Job: the upper arm of a small boxing toy, from shoulder cap to elbow. It swings 68° in a punch and stops itself at both ends.

Origin on the shoulder pin, 0.4 above the fixed shoulder base; x toward the elbow, z up the pin, mm.

The pin is 1.6 across and fixed in the base; its head, 2.7 across and 0.8 high, has its underside at z 4.1. The base offers a round seat, 4.1 across, with its floor at z -2.05. Round that runs a track of the same depth, out to radius 4.35, open from -94° to +206° and solid between. Rest is 0°, full punch -68°. Where the arm swings, the base's outside reaches radius 5.7. The other arm's base is the mirror image.

At x 19 the forearm holds a 1.5 pin parallel to z, between faces at z ±2.7. A post of the forearm, 3.5 across, stands from z -2.5 to 3.7, at rest at x 21.3, y 4.6. The forearm keeps its direction while the arm swings, so at full punch the post stands at x 15.6, y 3.9, measured on the arm. The cap should look like faceted armour and may reach radius 8.

The drive gives about 3 N mm, and the arm flies onto its stop. Lightly greased. 400,000 a year.

Cap, rod and elbow are one ABS moulding, light enough to fly on to its stop and tough enough to hit it.

Under the cap a hub, 3.7 mm across and 2 mm long, sits in the base's seat and carries the arm's weight. Two lugs beside it, each 52° wide and reaching to radius 4.15 mm, run in the track. One meets the solid part at rest, the other after 68°. They stand opposite each other, so the same piece also works in the mirrored base.

The pin's bore is 1.72 mm, a close fit because its play is magnified at the fist. A 4 mm well sinks the pin's head and leaves 0.2 mm under it.

The rod is 6.2 mm thick and cored from below by two slots with a rib between, to avoid sink marks. The rib's lowest 0.8 mm is 1 mm wide, just under the 1.04 mm between the slots' mouths; at 1.1 mm it would overhang each slot by 0.03 mm, an undercut that drags on the core. It thins to 3.9 mm before the elbow, where the forearm has to swing round it. The elbow is a 5.9 mm ball cut flat at ±2.6 mm, which leaves 0.1 mm at each face.

CAD program (CadQuery, mm):

```python
"""Upper arm. Shoulder cap, rod and elbow ball; the same piece serves both arms."""

import math
import cadquery as cq

DRAFT = 1
CLOSE_PLAY = 0.12
AXLE_D = 1.5
RIVET_D = 1.6
UPPER_ARM_L = 19
CAP = [(3, 6.9), (5.6, 3.2)]  # the corners of one quarter
CAP_RIM_H, CAP_H, CAP_SLOPE, CAP_BOSS_D, CAP_TOP, CAP_WELL_D, CAP_WELL_Z = 1.7, 3.6, 1.7, 6.4, 5, 4, 3.9
CAP_RIB, CAP_RIB_W, CAP_RIB_ANGLES = [(2.2, 1.5), (6, 1.5), (5.5, 3.5), (2.9, 4.9), (2.2, 4.9)], 3.6, (0, 135, -135)
ARM_D, ARM_X, ELBOW_NECK_D, BALL_D, BALL_FLAT = 6.2, (5.9, 14.1), 3.9, 5.9, 2.6
CAP_HUB_D, CAP_HUB_L, STOP_R, STOP_H, STOP_HALF = 3.7, 2, 4.15, 1.5, 26  # a hub and two stop lugs under the cap


def tan(degrees):
    return math.tan(math.radians(degrees))


def polar(r, degrees):
    return r * math.cos(math.radians(degrees)), r * math.sin(math.radians(degrees))


def cap_outline(t, r, z):
    """The cap's outline moved inward by t, with corners of radius r, at height z."""
    (x0, y0), (x1, y1) = CAP
    turn = math.degrees(math.atan2(y0 - y1, x1 - x0))
    x0, y0 = x0 - t * tan(turn / 2), y0 - t
    x1, y1 = x1 - t, y1 - t * tan((90 - turn) / 2)
    corners = [(x0, -y0), (x1, -y1), (x1, y1), (x0, y0), (-x0, y0), (-x1, y1), (-x1, -y1), (-x0, -y0)]
    sketch = cq.Sketch().polygon(corners + corners[:1]).vertices().fillet(r)
    return sketch.moved(cq.Location((0, 0, z)))


def sector(inner, outer, start, end):
    """An outline round the origin, between two radii and two angles."""
    middle = (start + end) / 2
    return (
        cq.Workplane("XY")
        .moveTo(*polar(outer, start))
        .threePointArc(polar(outer, middle), polar(outer, end))
        .lineTo(*polar(inner, end))
        .threePointArc(polar(inner, middle), polar(inner, start))
        .close()
    )


r = ARM_D / 2

# shoulder cap
arm = (
    cq.Workplane("XY")
    .placeSketch(cap_outline(0, 1, 0), cap_outline(0.1, 0.9, CAP_RIM_H))
    .loft(ruled=True)
    .faces(">Z").edges().fillet(0.5)
)
crown = (
    cq.Workplane("XY")
    .placeSketch(cap_outline(0.7, 0.3, CAP_RIM_H), cap_outline(0.7 + CAP_SLOPE, 0.2, CAP_H))
    .loft(ruled=True)
)
boss_r, boss_h = (CAP_BOSS_D + 0.6) / 2, CAP_TOP - CAP_RIM_H
boss = (
    cq.Workplane(obj=cq.Solid.makeCone(boss_r, boss_r - boss_h * tan(6), boss_h, cq.Vector(0, 0, CAP_RIM_H)))
    .faces(">Z").edges().chamfer(0.2)
)
arm = arm.union(crown).union(boss)

rib = (
    cq.Workplane("XZ")
    .polyline(CAP_RIB).close()
    .extrude(CAP_RIB_W / 2, both=True)
    .edges(cq.selectors.NearestToPointSelector((5.5, 0, 3.5))).fillet(0.6)
    .intersect(
        cq.Workplane("XY", origin=(4.5, 0, CAP_RIB[0][1]))
        .rect(9, CAP_RIB_W)
        .extrude(CAP_TOP - CAP_RIB[0][1], taper=14)
    )
)
for angle in CAP_RIB_ANGLES:
    arm = arm.union(rib.rotate((0, 0, 0), (0, 0, 1), angle))

# rod
rod = (
    cq.Workplane("YZ", origin=(ARM_X[0], 0, 0))
    .circle(r)
    .extrude(ARM_X[1] - ARM_X[0])
    .faces(">X").edges().chamfer(0.4)
)
root_r = (ARM_D - 0.3) / 2
root = (
    cq.Workplane("YZ", origin=(3, 0, 0))
    .moveTo(-root_r, 0)
    .threePointArc((0, root_r), (root_r, 0))
    .close()
    .extrude(ARM_X[0] - 3)
)
neck = cq.Workplane("YZ", origin=(ARM_X[1], 0, 0)).circle(ELBOW_NECK_D / 2).extrude(UPPER_ARM_L - ARM_X[1])
arm = arm.union(rod).union(root).union(neck)

# elbow ball
ball = (
    cq.Workplane("XY", origin=(UPPER_ARM_L, 0, 0))
    .sphere(BALL_D / 2)
    .intersect(cq.Workplane("XY", origin=(UPPER_ARM_L, 0, 0)).box(2 * BALL_D, 2 * BALL_D, 2 * BALL_FLAT))
)
arm = arm.union(ball)

# within the 1.04 between the slots' mouths
fin = cq.Workplane("XY", origin=(10.65, 0, -r - 0.8)).rect(5.3, 1).extrude(1.3)
arm = arm.union(fin)

# cored from below
slot_h = 1.4 + r
flare = 2 * slot_h * tan(DRAFT)
for side in (1, -1):
    slot = (
        cq.Workplane("XY", origin=(10, side * 1.225, -r))
        .rect(6.2 + flare, 1.25 + flare)
        .extrude(slot_h, taper=DRAFT)
    )
    arm = arm.cut(slot)
for start in (38, 218):
    arm = arm.cut(sector(2, 4.3, start, start + 104).extrude(2))

# hub and stop lugs
hub = cq.Workplane("XY").circle(CAP_HUB_D / 2).extrude(-CAP_HUB_L).faces("<Z").edges().chamfer(0.2)
arm = arm.union(hub)
for middle in (0, 180):
    lug = sector(CAP_HUB_D / 2 - 0.3, STOP_R, middle - STOP_HALF, middle + STOP_HALF).extrude(-STOP_H)
    arm = arm.union(lug)

# rivet well and bores
well = cq.Workplane("XY", origin=(0, 0, CAP_WELL_Z)).circle(CAP_WELL_D / 2).extrude(CAP_TOP + 1 - CAP_WELL_Z)
rivet_d, axle_d = RIVET_D + CLOSE_PLAY, AXLE_D + CLOSE_PLAY
arm = (
    arm.cut(well)
    .copyWorkplane(cq.Workplane("XY", origin=(0, 0, CAP_WELL_Z)))
    .pushPoints([(0, 0)])
    .cskHole(rivet_d, rivet_d + 0.4, 90, depth=CAP_WELL_Z + CAP_HUB_L)
    .copyWorkplane(cq.Workplane("YX", origin=(0, 0, -BALL_FLAT)))
    .pushPoints([(0, UPPER_ARM_L)])
    .cskHole(axle_d, axle_d + 0.4, 90, depth=2 * BALL_FLAT)
)

result = arm
```
